Please design the part that lifts both brows of a silicone face together. Take the middle of its hinge axis as datum; the axis is level and runs from side to side.

It hangs between two towers, 88 mm apart inside, on 2 mm pins that are pressed in from outside. The brows end in two stems, whose roots lie 26 mm to either side, 29.5 mm ahead and 1 mm below the axis; they point back and 20° toward the middle. Each stem is 2.9 mm long, tapers from 7.6 to 6 mm, and has a 4 × 1.5 mm magnet in its tip. The stems must be dragged up and down by about 7 mm in all, but come away forward by hand when the face is taken off.

A servo rod with an M2 ball stud acts 36 mm above the axis, on a seat that faces right at 28.5 mm right of the middle. At stall it pulls 28 N. Dry indoor use; 100 a year.

Seven millimetres at a 29.5 mm reach is a swing of 14°, so a plain rocker does it.

Its shaft is 6 mm thick and 87.6 mm long, which leaves 0.2 mm at each tower. The rod's 28 N on 36 mm make 1.0 N m. If half of that goes across to the far brow, the shaft sees 16 × 500/(π × 6³) = 12 MPa of shear. The lever is 5 mm thick and 8.5 mm wide at its root, where the full pull bends it to about 17 MPa. PA12 stands both, and printing gives shaft, lever and carriers in one piece.

Each carrier ends in a notch that follows the stem's taper. It grips above and below, where the drag acts, and is open sideways, so the stem finds its place as the skin stretches. A magnet in the notch's floor only keeps the stem seated.

The pin holes are reamed to 2.1 mm. The lever's end takes a heat-set M2 insert.

The model, in FreeCAD:

```python
"""Brow rocker. The middle of its hinge axis lies at (0, -54, 26); +x is the face's left, -y its front, +z up."""

import math
import FreeCAD as App
import Part
from FreeCAD import Vector

SIDES = (1, -1)
SKIN = 2.4
HEAD_ROWS = [
    (-106.5, 3, -74, -70, -66, 2), (-105.5, 10, -81.5, -69, -54, 2), (-103, 18, -86.5, -65, -38, 2), (-99, 25, -89.5, -58, -20, 2),
    (-93, 33, -91, -48, 2, 1.95), (-84, 42.5, -91.3, -35, 26, 1.9), (-72, 51, -92.3, -24, 44, 1.95), (-60, 56.3, -93.3, -18, 56, 2.08),
    (-46, 59.8, -92.5, -15, 63, 2.33), (-32, 61.8, -90.3, -13, 67.5, 2.62), (-18, 62.6, -88.2, -12, 71, 2.74), (0, 62.6, -87.3, -11, 75, 2.65),
    (12, 62.5, -88.3, -11, 77, 2.6), (24, 62.5, -89.7, -11, 78, 2.57), (40, 62.4, -88.6, -11, 77, 2.47), (55, 61.2, -84, -12, 72, 2.35),
    (68, 57.8, -77.2, -14, 63, 2.25), (80, 51, -68.8, -17, 50, 2.15), (91, 38.8, -58.7, -21, 27, 2.08), (98.5, 25.5, -49.3, -25, 6, 2),
    (102.4, 12.5, -40, -27, -12, 2), (103.6, 3, -31, -28, -25, 2)]


def table(rows, at):
    """A row between the given ones, on smooth curves that never overshoot."""
    at = min(max(at, rows[0][0]), rows[-1][0])
    k = min(sum(r[0] <= at for r in rows), len(rows) - 1) - 1
    step = lambda j: rows[j + 1][0] - rows[j][0]
    rate = lambda j, i: (rows[j + 1][i] - rows[j][i]) / step(j)

    def slope(j, i):
        if j in (0, len(rows) - 1):
            return rate(min(j, len(rows) - 2), i)
        p, q, u, v = rate(j - 1, i), rate(j, i), 2 * step(j) + step(j - 1), step(j) + 2 * step(j - 1)
        return (u + v) / (u / p + v / q) if p * q > 0 else 0

    h = step(k)
    t = (at - rows[k][0]) / h
    return [(1 + 2 * t) * (1 - t) ** 2 * rows[k][i] + t * (1 - t) ** 2 * h * slope(k, i)
            + t * t * (3 - 2 * t) * rows[k + 1][i] + t * t * (t - 1) * h * slope(k + 1, i) for i in range(1, len(rows[0]))]


def faired(rows, at, span=7):
    """The same, evened out over a span so that no row shows as a band."""
    span = min(span, (at - rows[0][0]) / 2.5, (rows[-1][0] - at) / 2.5)
    near = [table(rows, at + span * k / 2) for k in (-2, -1, 0, 1, 2)]
    return [sum(w * v for w, v in zip((1, 2, 3, 2, 1), column)) / 9 for column in zip(*near)]


def bell(*offsets):
    return math.exp(-sum(v * v for v in offsets))


def ramp(v, a, b):
    t = min(max((v - a) / (b - a), 0), 1)
    return t * t * (3 - 2 * t)


def bone_relief(x, z):
    """Eye sockets, cheekbones and chin: skull and skin both have them."""
    return (-6.8 * bell((x - 20) / 11, (z - 1) / 11.5) - 2.2 * bell((x - 38) / 13, (z - 1.5) / 10) + 2.8 * bell((x - 33) / 17, (z + 31) / 18)
            - 0.8 * bell((x - 46) / 14, (z + 60) / 16) + 1.6 * bell(x / 15, (z + 92) / 9))


def head_point(x, y, z, share, shape):
    weight = ramp(share, 0.95, 0.6) * ramp(z, -106.5, -100)
    return Vector(x, y + (shape(x, y, z) - y) * weight if weight else y, z)


def bone_y(x, y, z):
    return y - bone_relief(x, z)


X = Vector(1, 0, 0)
Z = Vector(0, 0, 1)
ORIGIN = Vector(0, 0, 0)
LEAD_IN = 0.3


def frame(origin, z_dir, x_dir):
    return App.Placement(origin, App.Rotation(x_dir, z_dir.cross(x_dir), z_dir, "ZXY"))


def peg(at, along, d, start, end):
    """A cylinder on the line through at, from start to end along it."""
    return Part.makeCylinder(d / 2, end - start, at + along * start, along)


def slab(corners, start, end):
    """An outline through corners (y, z), extruded from start to end along X."""
    points = [Vector(start, y, z) for y, z in corners]
    return Part.Face(Part.makePolygon(points + points[:1])).extrude(X * (end - start))


def lead_in(at, along, d):
    """The chamfer at the mouth of a hole."""
    return Part.makeCone(d / 2 + LEAD_IN, d / 2 - LEAD_IN, 2 * LEAD_IN, at, along)


def insert_hole(seat, d, depth):
    """For a heat-set insert whose face lies in the seat."""
    return peg(ORIGIN, Z * -1, d + 1, 0, depth).transformed(seat.toMatrix())


def skin_seat(surface, u, z):
    """The seat on the skin's inside under a point of a surface: its Z points outward, its X is level."""
    normal = (surface(u + 1, z) - surface(u - 1, z)).cross(surface(u, z + 1) - surface(u, z - 1))
    normal.normalize()
    return frame(surface(u, z) - normal * (SKIN + 0.1), normal, Z.cross(normal))


def under_skin(x, z):
    """The seat behind that point of the face."""
    def surface(x, z):
        half, front, widest, _, n = faired(HEAD_ROWS, z)
        forward = (1 - (abs(x) / half) ** n) ** (1 / n)
        p = head_point(abs(x), widest - (widest - front) * forward, z, math.atan2(abs(x) / half, forward) * 2 / math.pi, bone_y)
        return Vector(x, p.y, z)
    return skin_seat(surface, x, z)


BROW_SEATS = [under_skin(s * 27, 25) for s in SIDES]
STEM_ROOT = 7.6
STEM_TIP = 6
STEM_LONG = 2.9
PAD_T = 0.8
DRAG_D = 4
DRAG_T = 1.5
PIN_FREE = 2.09
BROW_HINGE, BROW_SEAT = Vector(0, -54, 26), frame(Vector(-28.5, -54, 62), X * -1, Z)
TOWER_IN = 44


def carrier(seat):
    r, top, low = STEM_ROOT / 2 + 1, -PAD_T - 0.4, -STEM_LONG - DRAG_T - 1.2
    shoulder = -STEM_LONG - 0.6
    body = Part.makeCylinder(r, top - shoulder, Vector(0, 0, shoulder))
    foot = Part.makeCone(DRAG_D / 2 + 1.3, r, shoulder - low, Vector(0, 0, low))
    return body.fuse(foot).transformed(seat.toMatrix())


def anchor_notch(seat):
    """It grips the anchor's stem above and below, and leaves it free sideways. The magnet lies in its floor."""
    tip, root = STEM_TIP / 2 + 0.15, STEM_ROOT / 2 + 0.2
    flanks = [(tip, -STEM_LONG - 0.1), (root, 0), (-root, 0), (-tip, -STEM_LONG - 0.1)]
    magnet = peg(ORIGIN, Z * -1, DRAG_D + 0.2, 1, STEM_LONG + DRAG_T)
    return slab(flanks, -6.5, 6.5).fuse(magnet).transformed(seat.toMatrix())


y, z, top = BROW_HINGE.y, BROW_HINGE.z, BROW_SEAT.Base
part = peg(BROW_HINGE, X, 6, 0.2 - TOWER_IN, TOWER_IN - 0.2)
tower = slab([(y - 6, z), (y + 2.5, z), (y + 3.1, top.z + 3.1), (y - 3.1, top.z + 3.1)], top.x, top.x + 5)
tower = tower.makeFillet(3, [e for e in tower.Edges if e.CenterOfMass.z > top.z + 3 and e.BoundBox.XLength > 1])
part = part.fuse(tower)
for seat in BROW_SEATS:
    tip = seat.multVec(Vector(0, 0, -STEM_LONG - DRAG_T))
    arm = slab([(y, z - 2.8), (y, z + 2.8), (tip.y, tip.z + 2.5), (tip.y, tip.z - 1.5)], tip.x - 3, tip.x + 3)
    part = part.fuse([arm, carrier(seat)]).cut(anchor_notch(seat))
for s in SIDES:
    part = part.cut(peg(BROW_HINGE, X * s, PIN_FREE, 36, 45))
    part = part.cut(lead_in(BROW_HINGE + X * (s * (TOWER_IN - 0.2)), X * -s, PIN_FREE))
part = part.cut(insert_hole(BROW_SEAT, 2, 5))

result = part.removeSplitter()
Part.show(result)
```
